- Carries charging current, 8.4 V and 1 A, through the wall of a sealed pool robot.
- Datum: the outer face of the wall, z 0, with z outward.
- Wall: ASA, about 3 mm thick, with a 2.7 mm hole.
- Charger plug: takes a 2.5 mm pin, 7 mm long, and is pushed on by hand hundreds of times.
- Inside: a board's spring contact stands free up to z -10.1 and should be pressed down by 0.5 mm.
- The joint is filled with epoxy. It must stay tight at 3 m depth and hold against push and pull of the plug.
- Always wet with chlorinated or salted water outside; without voltage while in the pool.
- 100,000 a year, two in each robot.

The outer end lives in pool water, so the pin is solid stainless 316. A plating could wear through under the plug.

At 100,000 a year it is headed from 2.5 mm wire. A collar 4.2 mm across and 1 mm thick is upset in the middle. It rests on the wall, sets the pin's height and takes the push of the plug.

Below it, a groove 1 mm long and 2 mm in diameter, rolled in after heading, lies within the wall's thickness. Resin fills it and keys the pin against being pulled out.

The outer end rises 7 mm and tapers to 1.4 mm to find the plug. The tail reaches to z -10.6, which presses the spring by 0.5 mm, so no lead has to be soldered to the pin. Its end is bevelled.

The model, in CadQuery:

```python
"""Charging pin."""

import cadquery as cq

PORT_Z = 273
PIN_D = 2.5
PIN_GROOVE = (2, -2.2, -1.2)  # diameter, from, to: keys a contact into its resin
TAIL_Z = 262.4  # end of the tail, which presses the board's spring down; like PORT_Z, the wall's outer face, a height in the robot
CHARGE_PIN = [(0, TAIL_Z - PORT_Z), (PIN_D / 2 - 0.3, TAIL_Z - PORT_Z), (PIN_D / 2, TAIL_Z - PORT_Z + 0.5), (PIN_D / 2, 0), (2.1, 0), (2.1, 1), (PIN_D / 2, 1), (PIN_D / 2, 6.3), (0.7, 7), (0, 7)]

d, start, end = PIN_GROOVE
groove = cq.Workplane("XY", origin=(0, 0, start)).circle(PIN_D).circle(d / 2).extrude(end - start)
pin = cq.Workplane("XZ").polyline(CHARGE_PIN).close().revolve(360, (0, 0), (0, 1)).cut(groove)

result = pin
```
